The battery of a quadcopter plugs in from below, by hand, many times a week. This part holds the aircraft's half of that connector in the deck. Allow 50 N both for pushing in and for pulling out.

Zero is the deck's top face at the window's centre. The deck is 2 mm thick, and the window is 11.2 mm (x) by 19.9 mm (y) with 1.5 mm corners.

The connector is an XT60 cable plug: 8.2 mm in x, 15.5 in y, 16 long, mouth down. It comes on its lead from above and must be replaceable. The mating nose is 13.7 x 6.4 mm.

Under the deck, a leg socket begins at y = -13 and a bracket at y = +17. Fitting should need no tools or screws. Quantity is 6,000 a year.

No tools and no screws means snaps, and they need a tough, stiff plastic: PA6-GF30, injection moulded.

The holder goes up into the window until its 12.8 mm wide body meets the deck. Two hooks, 16 mm long, then spring out over the top face by 0.5 mm a side. Pulling with 50 N loads them at 50 / (2 x 16 x 0.5) = 3 MPa.

The connector drops in from above onto two ledges that reach 0.55 mm under its long sides. Between them a 7.1 mm opening lets the mating nose through. Two tongues snap 0.6 mm over its back and take the push of plugging in.

Once seated, the connector fills the space between the hooked sides to just below the hooks, so they cannot spring in far enough to let go. To take the holder out, the connector comes out first.

Four slits separate hooks and tongues so that each can bend alone. The body is 18.4 mm long in y, clear of socket and bracket.

The model, in build123d:

```python
"""Plug holder. Snaps into the window of the bottom plate (top face at z = 0) from below. The XT60 goes in from above, down to two ledges;
two tongues catch behind it, and it keeps the hooks from springing in."""

import math
from build123d import *

SHEET = 2
LEAST_DRAFT = 0.6
SHUT_OFF = 3.5
XT60 = (15.5, 8.2)
XT60_MALE_L = 16
HOLDER = (12.8, 18.4)
HOLDER_MOUTH = -17.5
HOLDER_TOP = 3.3
HOLDER_NECK = (11, 17.4)
HOLDER_PLAY = 0.15
HOLDER_HOOK, HOLDER_SLIT_Z, HOLDER_TONGUE = (16, 0.6), -13, 6.3  # length and overhang; root of the slits; width between them there
HOLDER_LEDGE, HOLDER_CATCH = (0.55, 0.8), 0.6  # reach under the XT60 and thickness; reach over its back
HOLDER_SEAT = HOLDER_MOUTH + HOLDER_LEDGE[1]

(long, short), (hook_l, hook), (ledge, _) = XT60, HOLDER_HOOK, HOLDER_LEDGE
lean = math.tan(math.radians(LEAST_DRAFT))
flare, back = 2 * lean * (HOLDER_TOP - HOLDER_SEAT), HOLDER_SEAT + XT60_MALE_L + HOLDER_PLAY
bore_x, bore_y, neck = short + 2 * HOLDER_PLAY, long + 2 * HOLDER_PLAY, HOLDER_NECK[0] / 2
with BuildPart() as holder:
    with BuildSketch(Plane.XY.offset(-SHEET)):
        RectangleRounded(*HOLDER, 1)
    extrude(amount=HOLDER_MOUTH + SHEET, taper=LEAST_DRAFT)
    with BuildSketch(Plane.XY.offset(-SHEET)):
        Rectangle(*HOLDER_NECK)
        Rectangle(HOLDER_TONGUE + 1, HOLDER[1])
    extrude(amount=HOLDER_TOP + SHEET, taper=LEAST_DRAFT)
    with BuildSketch(Plane.XZ):
        Polygon((neck - 0.5, HOLDER_PLAY), (neck + hook, HOLDER_PLAY), (neck + hook, HOLDER_PLAY + hook), (neck - 0.1, HOLDER_TOP), (neck - 0.5, HOLDER_TOP), align=None)
        mirror(about=Plane.YZ)
    extrude(amount=hook_l / 2, both=True)
    # the plug's room: its sides are drawn upward, its ends downward
    for z, size in ((HOLDER_SEAT, (bore_x, bore_y + flare)), (HOLDER_TOP, (bore_x + flare, bore_y))):
        with BuildSketch(Plane.XY.offset(z)):
            Rectangle(*size)
    loft(mode=Mode.SUBTRACT)
    with BuildSketch(Plane.XY.offset(HOLDER_SEAT)):
        Rectangle(short - 2 * ledge, bore_y + flare)
    extrude(amount=HOLDER_MOUTH - HOLDER_SEAT, taper=-15, mode=Mode.SUBTRACT)
    with BuildSketch(Plane.YZ):
        tip, root = long / 2 - HOLDER_CATCH, bore_y / 2 + 0.4
        Polygon((tip, back), (root, back), (root, HOLDER_TOP), (bore_y / 2, HOLDER_TOP), (tip, back + HOLDER_CATCH), align=None)
        mirror(about=Plane.YZ)
    extrude(amount=HOLDER_TONGUE / 2, both=True)
    # four slits free the hooked sides and the tapered tongues; toward the outside both their edges lean
    inner, outer = HOLDER_TONGUE / 2, bore_x / 2 + lean * (HOLDER_SLIT_Z - HOLDER_SEAT)
    run = math.tan(math.radians(SHUT_OFF)) * (HOLDER_TOP - HOLDER_SLIT_Z)
    for start, top in ((0, (bore_x + flare) / 2), (HOLDER_NECK[1] / 2, outer + run)):
        for way in (1, -1):
            with BuildSketch(Plane.XZ.offset(way * start)):
                Polygon((inner - run, HOLDER_TOP), (inner, HOLDER_SLIT_Z), (outer, HOLDER_SLIT_Z), (top, HOLDER_TOP), align=None)
                mirror(about=Plane.YZ)
            extrude(amount=HOLDER[1], dir=(0, -way, 0), mode=Mode.SUBTRACT)

result = holder.part
```
